One wing of a 97 g folding quadcopter: it carries two rotors and fences them. It should serve left and right. In mm: x from the body's centreline, y from mid-length, z from the ground.
- Body side at x 20. Fold axis along y at x 10.3, z 10.1, folding 90° down round a belly edge of radius 9.7. Eyes 4.8 diameter, 1.2 thick, 11.2 apart, centred y ±32.5. Open stop: body rim, z 14.3.
- In each hinge: a plunger 3 x 3.5 pointing inward, with side barbs, and a spring 2.9 diameter, x 12.1 to 19.1. The plunger rides on a cam of the body, 1.5 thick and 5.5 from the fold axis.
- Rotors at x 52.75, y ±32.5: propeller 58 diameter, z 13 to 18.7, but above z 14 within 6 of its axis and from z 15.3 at its hub; bush 3 x 2.5 from z 11.7.
- Motors 8.5 x 23 along x, z 6.7, front x 47.2, each driving its rotor by bevel gears: a pinion 6 diameter on the motor and a gear 8.8 diameter, z 8.1 to 10.7, on the rotor; leads leave by the fold axis. Covers below z 6.7, three 1.4 x 5 screws each.
- Room: x to 95, y ±74, z 0 to 24.
- No 5 mm rod through the sides.
- Landing: 3.8 N up at one rotor.
- Moulds: four slides at most. 120,000 yearly.

A guard that hits walls should bend and come back, and every gram here has to be lifted, so I mould the whole wing in PP: fence, floor, two arms and hinge blocks together. It is symmetrical about y = 0, so turning it round makes the other wing.

The outer walls are 1 mm thick and 21 mm high, with two rows of triangles, 7 x 6.4 mm. The largest rod that passes is about 4.2 mm. The struts between triangles are 2.8 mm wide. Three slides form these walls and the fourth the plunger bores; the wall beside the body is plain.

The floor is a ring under each propeller and a few ribs, 1.8 mm high, at the height of the motor axes, where the mould parts. Each arm is the upper half of a 10.6 mm tube that the cover completes, slotted to cool the motor. It runs on through the wall as the hinge block, with 4.6 mm trunnions, slotted for the leads.

The part in CadQuery (millimetres):

```python
"""Guard frame."""

import cadquery as cq
from math import cos, radians, sin, sqrt, tan

WALL = 1.1
DRAFT = 0.6
LEAN = tan(radians(DRAFT))
SIDES = (1, -1)
CORNERS = [(sx, sy) for sx in SIDES for sy in SIDES]
HALF_L, BODY_X = 65, 20
SEAM_Z = 14.3
COVER_SCREW = (1.4, 5)
SMALL_PILOT = 1.1
SMALL_BOSS_D = 2.9
FRAME_IN, FRAME_OUT, FRAME_H, FRAME_R, GUARD_WALL, INNER_WALL = 20.5, 85, 21, 15, 1, 1.1
TRI_W, TRI_H, TRI_PITCH, TRI_COUNT, TRI_BAND = 7, 6.4, 6.7, 8, 4.2
TRI_END_X, TRI_SIDE_Y = 29, 5.3  # the first triangle of an end wall, and of each half of the side wall
POST_D, END_POSTS, SIDE_POSTS, NOTCH_W, NOTCH_H = 1.2, (26.5, 43, 63, 77.7), (10.5, 31, 52), 2.8, 0.5
FLOOR_H, FLOOR_RIB, RING_R = 1.8, 1.1, 32.1
PIP_D, PIP_RISE, PIP_ANGLES, PIP_X = 1.4, 0.2, (27, 45, 63), 28  # ejector pips on each quarter of a ring, and on the middle rib
ROTOR_X, ROTOR_Y, MOTOR_Z = (FRAME_IN + FRAME_OUT) / 2, 32.5, 6.7
ARM_R, FLARE_X, FLARE_H = 5.3, 26, 6.7
SLOT_XS, SLOT_W, SLOT_IN, SLOT_LIP = (27.9, 34, 40, 44.2), 3.2, 1.2, 1.7
HOUSING_R = 5.8
HOUSING_WALL = 1
HOUSING_TOP = 13.4
NECK_D, NECK_TOP, BREATHER_R, BREATHER_D, BREATHERS = 5, 15, 3.7, 1.5, 6
EAR_Y = 7.45
EAR_Z = 1.3
EAR_BOSS_TOP = 8.4
GUSSET_W = 1
GUSSET_TOP = 11.5
ROOT_SCREW_X, COVER_GAP = 21.7, 0.1
FOLD_X = 10.3
FOLD_Z = 10.1
BLOCK_R = SEAM_Z - FOLD_Z
BLOCK_WALL = 1
TONGUE_T = 1
TRUNNION_D = 4.6
TRUNNION_L = 1.8
LEAD_SLOT_W = 1.6
LEAD_SLOT_TOP = 11.2
PLUNGER_H = 3
PLUNGER_W = 3.5
PLUNGER_PLAY = 0.2
PLUNGER_OUT = 0.8
PLUNGER_IN = 1.3
BARB_X = 10.5
BARB_H = 1.4
BARB_L = 1.3
CAM_T = 1.5
SPRING_L = 7
SPRING_X = 12.1
MOTOR_D = 8.5
MOTOR_L = 23
MOTOR_X = ROTOR_X - 5.55  # front face of the can
SEAT_PLAY, CRUSH_W, CRUSH = 0.2, 0.9, 0.04  # a crush rib takes up the seat's play and holds the can against its front shoulder
PINION_ROOM_D = 6.6
BUSH_D = 3
BUSH_L = 2.5
UPPER_BUSH_Z = 11.7
SHAFT_CLEAR = 1.9
PUSH_FIT = 0.05


def drafted(plan, root, tip):
    """A plan that has its full size at the height root and narrows toward tip by the draft."""
    shape = cq.Workplane("XY").placeSketch(plan).extrude(abs(tip - root), taper=DRAFT)
    if tip < root:
        shape = shape.mirror("XY")
    return shape.translate((0, 0, root))


def rib(x0, x1, y0, y1, root, tip):
    """A rectangular rib, pad or pocket with draft."""
    plan = cq.Sketch().push([((x0 + x1) / 2, (y0 + y1) / 2)]).rect(abs(x1 - x0), abs(y1 - y0))
    return drafted(plan, root, tip)


def boss(d, root, tip):
    """A round boss or hole with draft, on the z axis."""
    way = 1 if tip > root else -1
    height = abs(tip - root)
    return cq.Workplane(obj=cq.Solid.makeCone(d / 2, d / 2 - height * LEAN, height, cq.Vector(0, 0, root), cq.Vector(0, 0, way)))


def lead_in(d, mouth, way, size=0.3):
    """The chamfer at the mouth of a bore on the z axis that runs the given way."""
    return cq.Workplane(obj=cq.Solid.makeCone(d / 2 + size, d / 2 - 0.1, size + 0.1, cq.Vector(0, 0, mouth), cq.Vector(0, 0, way)))


def pad(x0, x1, y0, y1, z0, z1):
    """A low pad or window that needs no draft."""
    return cq.Workplane("XY", origin=(x0, y0, z0)).box(x1 - x0, y1 - y0, z1 - z0, centered=False)


def rod(d, start, end):
    run = cq.Vector(*end) - cq.Vector(*start)
    return cq.Workplane(obj=cq.Solid.makeCylinder(d / 2, run.Length, cq.Vector(*start), run))


def placed(shape, places):
    """Copies of a shape, one at each place."""
    return cq.Workplane("XY").pushPoints(places).eachpoint(lambda place: shape.val().moved(place), True)


def outline(points):
    return cq.Sketch().polygon([*points, points[0]])


def symmetric(points):
    return [*points, *[(-x, z) for x, z in reversed(points)]]


def along_y(section, y0, y1):
    """A section in x and z, drawn out from y0 to y1."""
    return cq.Workplane("XZ", origin=(0, y0, 0)).placeSketch(section).extrude(y0 - y1)


def along_x(section, x0, x1):
    """A section in y and z, drawn out from x0 to x1."""
    return cq.Workplane("YZ", origin=(x0, 0, 0)).placeSketch(section).extrude(x1 - x0)


def frame_plan(inner, inset):
    x0, x1, y = FRAME_IN + inner, FRAME_OUT - inset, HALF_L - inset
    return outline([(x0, -y), (x1, -y), (x1, y), (x0, y)]).vertices(">X").fillet(FRAME_R - inset)


def frame_room():
    """What the guard wall encloses; it widens up and down from the floor."""
    room = cq.Workplane("XY")
    for z in (-1, FRAME_H + 1):
        relief = abs(z - MOTOR_Z) * LEAN
        room = room.union(drafted(frame_plan(INNER_WALL - relief, GUARD_WALL - relief), z, MOTOR_Z))
    return room


def lattice(first, posts):
    """Two rows of triangles and the rim notches, in the plane of a wall."""
    holes = cq.Sketch()
    for k in range(TRI_COUNT):
        at, near, far = first + k * TRI_PITCH, TRI_BAND / 2, TRI_BAND / 2 + TRI_H
        base, apex = (far, near) if k % 2 else (near, far)
        for s in SIDES:
            left, right = (at - TRI_W / 2, FRAME_H / 2 + s * base), (at + TRI_W / 2, FRAME_H / 2 + s * base)
            holes = holes.polygon([left, right, (at, FRAME_H / 2 + s * apex), left])
    return holes.push([(at, z) for at in posts for z in (0, FRAME_H)]).rect(NOTCH_W, 2 * NOTCH_H)


def post_places():
    """Where the ejector posts stand on the wall's inner face."""
    corner_x, corner_y, r = FRAME_OUT - FRAME_R, HALF_L - FRAME_R, FRAME_R - GUARD_WALL
    half = [(x, corner_y + sqrt(r * r - max(x - corner_x, 0) ** 2)) for x in END_POSTS]
    half += [(corner_x + sqrt(r * r - max(y - corner_y, 0) ** 2), y) for y in SIDE_POSTS]
    half += [(FRAME_IN + INNER_WALL, y) for y in SIDE_POSTS]
    return [(x, s * y) for x, y in half for s in SIDES]


def pip_places():
    r = RING_R - FLOOR_RIB / 2
    rings = [(ROTOR_X + sx * r * cos(radians(a)), end * ROTOR_Y + sy * r * sin(radians(a))) for end in SIDES for sx, sy in CORNERS for a in PIP_ANGLES]
    return rings + [(ROTOR_X + s * PIP_X, 0) for s in SIDES]


def arm_slots():
    """Four cooling slots on each shoulder of the motor tube, above."""
    plan = cq.Sketch().push([(x, s * (SLOT_IN + 4)) for x in SLOT_XS for s in SIDES]).slot(8 - SLOT_W, SLOT_W, 90)
    return drafted(plan, MOTOR_Z + ARM_R + 0.5, MOTOR_Z + SLOT_LIP)


def block_section(radius, left, right, bottom):
    """The hinge block's side view: round above the fold axis, square below."""
    foot = left + (FOLD_Z - bottom) * LEAN * (1 if radius == BLOCK_R else -1)
    top = FOLD_Z + radius
    section = outline([(foot, bottom), (right, bottom), (right, top), (left + 0.05, top), (left, FOLD_Z)])
    return section.vertices(cq.selectors.NearestToPointSelector((left + 0.05, top, 0))).fillet(radius - 0.3)


def arm_body():
    """The upper half of an arm, on y = 0: hinge block, flared root, motor tube and gear housing."""
    corner = FOLD_X - BLOCK_R - 0.1  # relieved where it passes the cam
    hinge_block = (
        along_y(block_section(BLOCK_R, FOLD_X - BLOCK_R, FRAME_IN + 0.6, MOTOR_Z), -ARM_R - 1, ARM_R + 1)
        .intersect(rib(0, FLARE_X, -ARM_R, ARM_R, FOLD_Z, SEAM_Z + 1).union(rib(0, FLARE_X, -ARM_R, ARM_R, FOLD_Z, 0)))
        .cut(along_y(outline([(corner, MOTOR_Z), (corner + 0.8, MOTOR_Z), (corner, MOTOR_Z + 0.8)]), -CAM_T, CAM_T))
        .cut(rib(FOLD_X + 0.7, BODY_X - 2, -PLUNGER_W / 2, PLUNGER_W / 2, SEAM_Z + 0.1, SEAM_Z - 1.4))  # evens the wall over the plunger
    )
    flare = cq.Solid.makeLoft([
        cq.Wire.makeEllipse(ry, rz, cq.Vector(x, 0, MOTOR_Z), cq.Vector(1, 0, 0), cq.Vector(0, 1, 0))
        for x, ry, rz in (
            (FRAME_IN + 0.6, ARM_R + 0.3, FLARE_H + 0.5),
            ((FRAME_IN + FLARE_X) / 2, ARM_R + 0.1, (FLARE_H + ARM_R) / 2),
            (FLARE_X, ARM_R - 0.15, ARM_R - 0.1),
        )
    ])
    trunnions = (
        rod(TRUNNION_D, (FOLD_X, -ARM_R - TRUNNION_L, FOLD_Z), (FOLD_X, ARM_R + TRUNNION_L, FOLD_Z))
        .edges("%CIRCLE").chamfer(0.3)
    )
    housing = (
        outline([(0, MOTOR_Z), (HOUSING_R, MOTOR_Z), (HOUSING_R - 0.08, HOUSING_TOP), (NECK_D / 2 + 0.3, HOUSING_TOP),
                 (NECK_D / 2 - 0.2, NECK_TOP), (0, NECK_TOP)])
        .vertices(cq.selectors.NearestToPointSelector((HOUSING_R, HOUSING_TOP, 0))).fillet(0.6)
    )
    ears = [(ROTOR_X, EAR_Y), (ROTOR_X, -EAR_Y)]
    gussets = outline(symmetric([(EAR_Y + 0.5, EAR_BOSS_TOP - 0.3), (HOUSING_R - 0.2, GUSSET_TOP)]))  # they blend the bosses into the housing
    return (
        cq.Workplane(obj=flare)
        .union(rod(2 * ARM_R, (FRAME_IN + 0.8, 0, MOTOR_Z), (ROTOR_X, 0, MOTOR_Z)))
        .cut(pad(FRAME_IN - 1, ROTOR_X + 1, -10, 10, -10, MOTOR_Z))
        .union(hinge_block)
        .union(trunnions)
        .union(cq.Workplane("XZ", origin=(ROTOR_X, 0, 0)).placeSketch(housing).revolve(360, (0, 0, 0), (0, 1, 0)))
        .union(pad(ROTOR_X - 0.9, ROTOR_X + 0.9, -EAR_Y, EAR_Y, MOTOR_Z, EAR_BOSS_TOP - 0.2))
        .union(placed(boss(SMALL_BOSS_D, MOTOR_Z, EAR_BOSS_TOP), ears))
        .union(placed(boss(SMALL_BOSS_D, MOTOR_Z, EAR_Z + WALL), ears))
        .union(along_x(gussets, ROTOR_X - GUSSET_W / 2, ROTOR_X + GUSSET_W / 2))
    )


def motor_seat():
    """Half in the frame and half in the cover, with a shoulder at each end of the can."""
    can = rod(MOTOR_D - PUSH_FIT, (MOTOR_X - MOTOR_L - SEAT_PLAY, 0, MOTOR_Z), (MOTOR_X, 0, MOTOR_Z))
    return can.union(rod(PINION_ROOM_D, (MOTOR_X, 0, MOTOR_Z), (ROTOR_X, 0, MOTOR_Z)))


def plunger_bore():
    """It guides the plunger on all four sides, and its floor seats the spring."""
    mouth = FOLD_X - BLOCK_R - 0.1
    section = cq.Sketch().rect(PLUNGER_H + 2 * PLUNGER_PLAY, PLUNGER_W + 2 * PLUNGER_PLAY)
    bore = drafted(section, 0, SPRING_X + SPRING_L - mouth)
    return bore.rotate((0, 0, 0), (0, 1, 0), 90).translate((mouth, 0, FOLD_Z))


def arm_hollow():
    """All that the lower core forms in an arm."""
    barrel, side, ceiling = PLUNGER_W / 2 + PLUNGER_PLAY + 0.85, ARM_R - BLOCK_WALL, HOUSING_TOP - HOUSING_WALL
    tail = MOTOR_X - MOTOR_L + CRUSH  # the crush rib, with a ramp for the can's rim
    crush_rib = outline([(ROOT_SCREW_X, MOTOR_Z + 1), (tail - 0.6, MOTOR_Z + 1), (tail, MOTOR_Z + 3.3), (tail, SEAM_Z), (ROOT_SCREW_X, SEAM_Z)])
    hollow = (
        along_y(block_section(BLOCK_R - BLOCK_WALL, FOLD_X - BLOCK_R + 1.2, FRAME_IN, MOTOR_Z), -ARM_R, ARM_R)
        .intersect(rib(0, FRAME_IN - 0.2, -side, side, MOTOR_Z, SEAM_Z))
        .union(rod(MOTOR_D - 0.3, (FRAME_IN - 1, 0, MOTOR_Z), (MOTOR_X - MOTOR_L, 0, MOTOR_Z)))
        .union(motor_seat())
        .cut(rib(0, FRAME_IN + 0.3, -barrel - 0.07, barrel + 0.07, SEAM_Z, MOTOR_Z))  # the plunger's barrel, with a way for the leads on each side
        .cut(boss(SMALL_BOSS_D + 0.2, SEAM_Z, MOTOR_Z).translate((ROOT_SCREW_X, 0, 0)))
        .cut(along_y(crush_rib, -CRUSH_W / 2, CRUSH_W / 2))
    )
    for s in SIDES:
        hollow = hollow.union(rib(BARB_X - PLUNGER_OUT - 0.04, BARB_X + BARB_L - 0.2 + PLUNGER_IN, s * (PLUNGER_W / 2 - 0.1), s * (barrel + 0.3), MOTOR_Z, FOLD_Z + BARB_H / 2 + 0.3))  # the barb's window
        left, right, out = FOLD_X - LEAD_SLOT_W / 2, FOLD_X + LEAD_SLOT_W / 2, ARM_R + TRUNNION_L + 0.5
        slot = [(left, side - 0.3), (right + 1.1, side - 0.3), (right, side + 0.8), (right, out), (left, out)]  # the leads' way, flared for their bend
        hollow = hollow.union(drafted(outline([(x, s * y) for x, y in slot][::s]), MOTOR_Z, LEAD_SLOT_TOP))
    rotor = (ROTOR_X, 0, 0)
    hollow = (
        hollow
        .union(boss(2 * (HOUSING_R - HOUSING_WALL), MOTOR_Z, ceiling).translate(rotor))
        .cut(boss(NECK_D, ceiling + 0.1, UPPER_BUSH_Z + 0.2).translate(rotor))
        .union(rod(BUSH_D - PUSH_FIT, (0, 0, UPPER_BUSH_Z), (0, 0, UPPER_BUSH_Z + BUSH_L)).translate(rotor))
        .union(lead_in(BUSH_D - PUSH_FIT, UPPER_BUSH_Z + 0.2, 1, 0.2).translate(rotor))
        .union(rod(SHAFT_CLEAR, (0, 0, UPPER_BUSH_Z), (0, 0, NECK_TOP)).translate(rotor))
    )
    for x, y, z in cover_screw_places():
        mouth = z + (TONGUE_T if y == 0 else WALL)
        hollow = (
            hollow
            .union(rod(SMALL_PILOT, (x, y, mouth), (x, y, z + COVER_SCREW[1] + 0.7)))
            .union(lead_in(SMALL_PILOT, mouth, 1, 0.2).translate((x, y, 0)))
        )
    return hollow


def cover_screw_places():
    return [(ROOT_SCREW_X, 0, MOTOR_Z - TONGUE_T), (ROTOR_X, EAR_Y, EAR_Z), (ROTOR_X, -EAR_Y, EAR_Z)]


def make_guard_frame():
    arms = [(0, s * ROTOR_Y) for s in SIDES]
    inner_face = outline([(FRAME_IN + (FOLD_Z + 1) * LEAN, -1), (FRAME_IN, FOLD_Z), (FRAME_IN + (FRAME_H + 1 - FOLD_Z) * LEAN, FRAME_H + 1),
                          (FRAME_IN - 1, FRAME_H + 1), (FRAME_IN - 1, -1)])
    side_wall = along_x(lattice(TRI_SIDE_Y, SIDE_POSTS), FRAME_OUT - 5, FRAME_OUT + 1)
    end_wall = along_y(lattice(TRI_END_X, END_POSTS), HALF_L - 7, HALF_L + 1)
    notch = cq.Workplane("XY").box(4, NOTCH_W, 2 * NOTCH_H)
    # the floor: a ring under each propeller, and straight ribs
    floor = (
        cq.Workplane("XY", origin=(ROTOR_X, 0, MOTOR_Z - FLOOR_H / 2))
        .pushPoints(arms).circle(RING_R).circle(RING_R - FLOOR_RIB).extrude(FLOOR_H)
        .pushPoints([((RING_R - 0.5) / 2, y) for _, y in arms]).rect(RING_R - 0.5, FLOOR_RIB).extrude(FLOOR_H)
        .pushPoints([(0, 0)]).rect(FRAME_OUT - FRAME_IN - GUARD_WALL, FLOOR_RIB).extrude(FLOOR_H)
        .pushPoints([(0, 0)]).rect(FLOOR_RIB, 2 * (HALF_L - GUARD_WALL - 0.1)).extrude(FLOOR_H)
    )
    pip_h = FLOOR_H / 2 + PIP_RISE
    breathers = (
        cq.Workplane("XY", origin=(ROTOR_X, 0, HOUSING_TOP + 1))
        .polarArray(BREATHER_R, 0, 360, BREATHERS)
        .circle(BREATHER_D / 2)
        .extrude(-(HOUSING_WALL + 1.5))
    )
    return (
        cq.Workplane("XY").placeSketch(frame_plan(0, 0)).extrude(FRAME_H)
        .cut(along_y(inner_face, -HALF_L - 1, HALF_L + 1))
        .cut(frame_room())
        .cut(side_wall)
        .cut(end_wall)
        .cut(side_wall.mirror("XZ"))
        .cut(end_wall.mirror("XZ"))
        .cut(placed(notch, [(FRAME_IN, s * y, z) for y in SIDE_POSTS for s in SIDES for z in (0, FRAME_H)]))
        .union(placed(boss(POST_D, MOTOR_Z, FRAME_H - 0.2), post_places()))
        .union(placed(boss(POST_D, MOTOR_Z, NOTCH_H + 0.2), post_places()))
        .union(floor)
        .union(placed(rod(PIP_D, (0, 0, MOTOR_Z - pip_h), (0, 0, MOTOR_Z + pip_h)), pip_places()))
        # room for the covers
        .cut(placed(rib(FRAME_IN - 1, ROTOR_X, -ARM_R - COVER_GAP - 0.1, ARM_R + COVER_GAP + 0.1, -1, MOTOR_Z), arms))
        .cut(placed(rod(2 * (HOUSING_R + COVER_GAP + 0.1), (ROTOR_X, 0, 0), (ROTOR_X, 0, MOTOR_Z)), arms))
        .union(placed(arm_body(), arms))
        .cut(placed(arm_hollow(), arms))
        .cut(placed(plunger_bore(), arms))
        .cut(placed(arm_slots(), arms))
        .cut(placed(breathers, arms))
    )


result = make_guard_frame()
```
